Design the underside cover of a round indoor robot, 1,000 a year. Sizes count from the floor under its centre, x to the rear. The cover lies 25 mm up, inside a skirt of 216 mm inner radius. It hangs from eight M4 points on radius 200 at ±17, ±64, ±116 and ±163 degrees, whose seats are 63 mm up. Two wheels, 140 x 45, stand at y ±160 with axles 60 to 80 mm up. Six casters swivel at (±128, ±112) and (±168, 0), each sweeping a 44 mm radius. A battery on its carrier, 170 x 130, leaves downward at the centre, behind a hatch on four M3 screws at (±95, ±22). Eight floor sensors, with noses 12 x 20, look down on radius 203 at ±24, ±58, ±122 and ±156 degrees; each has a screw ear 12 mm inward, 11 mm above its lens. Cooling air enters here. It carries only the sensors and the hatch, and meets dust and scrapes.

This is a wide, shallow cover with many openings, so one ABS moulding replaces a lot of cutting and separate brackets, and 1,000 a year pays for the mould. The floor is 3 mm thick, with a 10 mm rim.

Eight hollow posts rise from the floor to the seats at 63 mm. Their screws go in from below, and the heads sit deep inside, away from scrapes. Each wheel gets a 152 x 53 mm opening, 4 mm clear of the tyre on each side, with a raised wall round it against dirt. Caster holes have a 46 mm radius, 2 mm more than the sweep, and run out through the rim where the rollers swing past it. The edges there lean 3 degrees so that the mould can shut on them.

The battery opening is 176 x 140 mm. Sensor bosses stand 9 mm above the floor, which puts each lens 1 mm inside the underside. Two 70 x 4 mm slots let in air.

The part in CadQuery (millimetres):

```python
"""Bottom pan."""

import math
import cadquery as cq

UP, DOWN = (0, 0, 1), (0, 0, -1)
SIDES = (-1, 1)


def grid(a, b, at=(0, 0)):
    """The four corners of a pattern a by b."""
    return [(at[0] + i * a / 2, at[1] + j * b / 2) for i in SIDES for j in SIDES]


def polar(r, angle):
    return r * math.cos(math.radians(angle)), r * math.sin(math.radians(angle))


CLEAR = {2: 2.4, 3: 3.4, 4: 4.5, 5: 5.5, 6: 6.6}  # ISO 273, medium
TAPPING_PILOT = 2.3
WALL = 3
THIN = 2.5
DRAFT = 1
SEAM = 0.3
CORNER_R = 1.5
SHUT_OFF = 3
SKIRT_Z = 25
SKIRT_TOP = 66
SKIRT_SCREWS = [polar(200, a * s) for a in (17, 64, 116, 163) for s in SIDES]
WHEEL_Y = 160
WHEEL_WAY, WHEEL_WELL_TOP = (152, 53), 37
CASTERS = grid(256, 224) + [(s * 168, 0) for s in SIDES]  # four corners, nose and tail, as far out as they can swivel
CASTER_WAY = 92
CASTER_MOUTH = 56
PAN_R, PAN_RIM, HATCH_WAY, HATCH_R, HATCH_SCREWS = 215, 10, (176, 140), 20, grid(190, 44)
CLIFF_ANGLES = [s * a for s in SIDES for a in (156, 122, 58, 24)]  # one on each side of each corner caster: an edge at any angle is seen 50 before its trailing roller or a tyre meets it
CLIFF_R = 203
CLIFF = (12, 20)
CLIFF_EAR = 12
CLIFF_BOSS = 9
CLIFF_PLACES = [cq.Location((0, 0, 0), (0, 0, 1), a) * cq.Location((CLIFF_R, 0, 0)) for a in CLIFF_ANGLES]
CLIFF_SCREWS = [polar(CLIFF_R - CLIFF_EAR, a) for a in CLIFF_ANGLES]
INLET_X, INLET = -110, (70, 4)


def peg(z, way, d, length, draft=DRAFT):
    """A round boss or core pin, d across where it starts, that widens by the draft."""
    start, end = cq.Vector(0, 0, z), d / 2 + length * math.tan(math.radians(draft))
    if draft:
        return cq.Solid.makeCone(d / 2, end, length, start, cq.Vector(*way))
    return cq.Solid.makeCylinder(d / 2, length, start, cq.Vector(*way))


def each(places, body):
    """A copy of the body at each of the places."""
    return cq.Workplane("XY").pushPoints(places).eachpoint(body)


def rounded_box(size, r, at, z, grow):
    """The outline of a rectangle with round corners, for any growth."""
    return (
        cq.Workplane("XY", origin=(at[0], at[1], z))
        .rect(size[0] - 2 * r, size[1] - 2 * r)
        .offset2D(r + grow)
        .val()
    )


def drafted(size, r, at, start, end, grow, more=0):
    """A rounded box that grows from one level to another."""
    return cq.Solid.makeLoft(
        [rounded_box(size, r, at, start, more), rounded_box(size, r, at, end, more + grow)], True
    )


floor, seat = SKIRT_Z + WALL, SKIRT_TOP - WALL
pan = cq.Workplane(obj=peg(SKIRT_Z, UP, 2 * PAN_R, PAN_RIM, 2)).cut(
    cq.Workplane(obj=peg(floor, UP, 2 * (PAN_R - THIN), PAN_RIM, 2))
)
for side in SIDES:  # wheel wells
    at = (0, side * WHEEL_Y)
    pan = pan.union(cq.Workplane(obj=drafted(WHEEL_WAY, 6, at, WHEEL_WELL_TOP, floor - 1, 0.5, THIN)))
    pan = pan.cut(cq.Workplane(obj=drafted(WHEEL_WAY, 6, at, WHEEL_WELL_TOP + 1, SKIRT_Z - 1, 0.6)))
pan = pan.edges().filter(lambda e: abs(e.Center().z - floor) < 0.01).fillet(CORNER_R)

# a screw well with its rounded root
post = (
    cq.Workplane(obj=peg(seat, DOWN, 2 * 4 + 5, seat - floor + 1))
    .union(cq.Workplane(obj=peg(floor, DOWN, 20, 1, 0)))
    .edges(cq.selectors.RadiusNthSelector(1))
    .fillet(CORNER_R)
)
pan = (
    pan.union(each(SKIRT_SCREWS, post.val()))
    .cut(each(SKIRT_SCREWS, peg(seat - THIN, DOWN, 2 * 4 + 1, seat)))
    .cut(each(SKIRT_SCREWS, peg(seat + 1, DOWN, CLEAR[4], THIN + 2, 0)))
    .union(each(CLIFF_SCREWS, peg(floor + CLIFF_BOSS, DOWN, 6.5, CLIFF_BOSS + 1)))
    .cut(each(CLIFF_SCREWS, peg(floor + CLIFF_BOSS, DOWN, TAPPING_PILOT, CLIFF_BOSS, 0)))
    .union(each(HATCH_SCREWS, peg(floor + 4, DOWN, 8, 5)))
)

depth = PAN_RIM - 2
bottom = cq.Workplane("XY", origin=(0, 0, SKIRT_Z))
hatch = bottom.rect(*HATCH_WAY).extrude(depth).edges("|Z").fillet(HATCH_R)
caster_ways = cq.Workplane("XY", origin=(0, 0, SKIRT_Z)).pushPoints(CASTERS).circle(CASTER_WAY / 2).extrude(depth)
hatch_holes = cq.Workplane("XY", origin=(0, 0, SKIRT_Z)).pushPoints(HATCH_SCREWS).circle(2).extrude(depth)
cliff = (
    cq.Workplane("XY", origin=(0, 0, SKIRT_Z))
    .rect(CLIFF[0] + 2 * SEAM, CLIFF[1] + 2 * SEAM)
    .extrude(depth)
    .edges("|Z")
    .fillet(1)
)
# air comes in here and round the casters
inlet = cq.Workplane("XY", origin=(INLET_X, 0, SKIRT_Z)).rarray(8, 1, 2, 1).slot2D(*INLET, 90).extrude(depth)
pan = pan.cut(hatch).cut(caster_ways).cut(hatch_holes).cut(each(CLIFF_PLACES, cliff.val())).cut(inlet)

# the gaps in the pan's rim through which the rollers swing
flare = (PAN_RIM + 2) * math.tan(math.radians(SHUT_OFF))
mouth = drafted((CASTER_WAY, CASTER_MOUTH), 1, (CASTER_WAY / 2, 0), SKIRT_Z - 1, SKIRT_Z + PAN_RIM + 1, flare)
mouth_places = [cq.Location((x, y, 0), (0, 0, 1), math.degrees(math.atan2(y, x))) for x, y in CASTERS]
pan = pan.cut(each(mouth_places, mouth))

result = pan
```
